Small free rollers carry the front of a toy robot's shoes while the rear wheels drive. Each turns on a smooth steel pin, 2.5 mm in diameter, whose axis is 4.5 mm above the floor. Along the pin there is 4.0 mm between the shoe's boss and the pin's head, which is 4.2 mm across. The slot in the sole is 9.6 mm long.

The whole toy weighs 4.2 N, and for a moment one roller may carry all of it. It runs at up to 0.145 m/s on hard floors and carpet, and gets no grease. It must not scratch a floor or catch on an edge when the shoe turns sideways. There are four in a toy, so 400,000 a year.

With no grease on a steel pin, acetal is the natural choice, and at this number it is injection moulded. The axis height sets the diameter at 9 mm, which leaves 0.3 mm at each end of the slot.

The roller is 3.6 mm wide, so it has 0.4 mm of play between boss and head. The bore is 2.7 mm, 0.2 mm over the pin, to stay free when fluff gets in. Even the full weight on one roller gives only 4.2 / (2.5 × 3.6) = 0.5 MPa in the bore.

Both outer edges have a 0.8 mm radius. That leaves a tread 2 mm wide and lets the roller slide sideways in a turn without digging in. The gate sits in a pocket 0.5 mm deep in one side, so its stub cannot rub on the boss or the pin's head.

The model, in CadQuery:

```python
"""Roller."""

import math
import cadquery as cq

GATE_SUNK, GATE_POCKET_D = 0.5, 1.4  # a gate's vestige stays in its pocket
PLAY = 0.1
ROLLER_GATE_R = 2.55
ROLLER_D = 9
ROLLER_W = 3.6
ROLLER_PIN_D = 2.5


def gate_pocket(r, z):
    """The dimple for a pin gate, in a face at z that looks up."""
    height = GATE_SUNK + PLAY
    return cq.Workplane(
        obj=cq.Solid.makeCone(
            GATE_POCKET_D / 2,
            GATE_POCKET_D / 2 + height * math.tan(math.radians(15)),
            height,
            cq.Vector(r, 0, z - GATE_SUNK),
            cq.Vector(0, 0, 1),
        )
    )


roller = (
    cq.Workplane("XY")
    .circle(ROLLER_D / 2)
    .extrude(ROLLER_W / 2, both=True)
    .edges("%CIRCLE and (>Z or <Z)")
    .fillet(0.8)
    .faces(">Z")
    .workplane(origin=(0, 0, 0))
    .hole(ROLLER_PIN_D + 2 * PLAY)
    .cut(gate_pocket(ROLLER_GATE_R, ROLLER_W / 2))
)

result = roller
```
